- Turns the damper in a smoker's chimney, and shows its setting.
- Datum: the damper shaft's axis, on the chimney's side.
- Shaft: 6 mm, with a 9 mm head outside the arm. Arm and shaft must turn as one.
- Inner side: an 18 mm washer, against which a spring pulls the arm with 40 N. This friction holds the setting and takes 65 to 145 N mm to overcome.
- Stops: two fixed ears, set for a quarter turn. Their faces are 9 from the shaft's axis, and they reach from 17 to 27 along the arm.
- A heat-insulating knob, 14 across with an M4 thread, is worked by one finger with 5 N at most.
- The cabinet's top is 79 below the axis.
- About 120 °C, rain; no coating may rub off at the washer.
- One per smoker: 30,000 yearly.

Finger force sets the length. With the knob 36 mm from the shaft, 65 to 145 N mm needs 1.8 to 4 N. The hanging arm reaches 45 below the axis, well clear of the cabinet.

The width is 18, for two reasons. Its edges lie 9 from the axis and meet the ears squarely at both ends of the turn, and its round end covers the whole friction washer.

I blank it from 2 mm stainless 304 and leave it bare, as paint would wear away under the washer. The outline is a plain slot shape with full round ends, cut and pierced in one stroke. The 6.1 mm hole fits the shaft, which is welded in. The 4 mm hole takes a pressed-in M4 stud for the knob.

The part in CadQuery (millimetres):

```python
"""Damper arm."""

import cadquery as cq

SHAFT_D = 6
ARM_L = 36
ARM_W = 18
ARM_T = 2
KNOB_THREAD = 4

result = (
    cq.Workplane("XY")
    .center(0, -ARM_L / 2)
    .slot2D(ARM_L + ARM_W, ARM_W, 90)
    .extrude(ARM_T)
)
result = result.cut(cq.Workplane("XY").circle((SHAFT_D + 0.1) / 2).extrude(ARM_T))
result = result.cut(
    cq.Workplane("XY").center(0, -ARM_L).circle(KNOB_THREAD / 2).extrude(ARM_T)
)
```
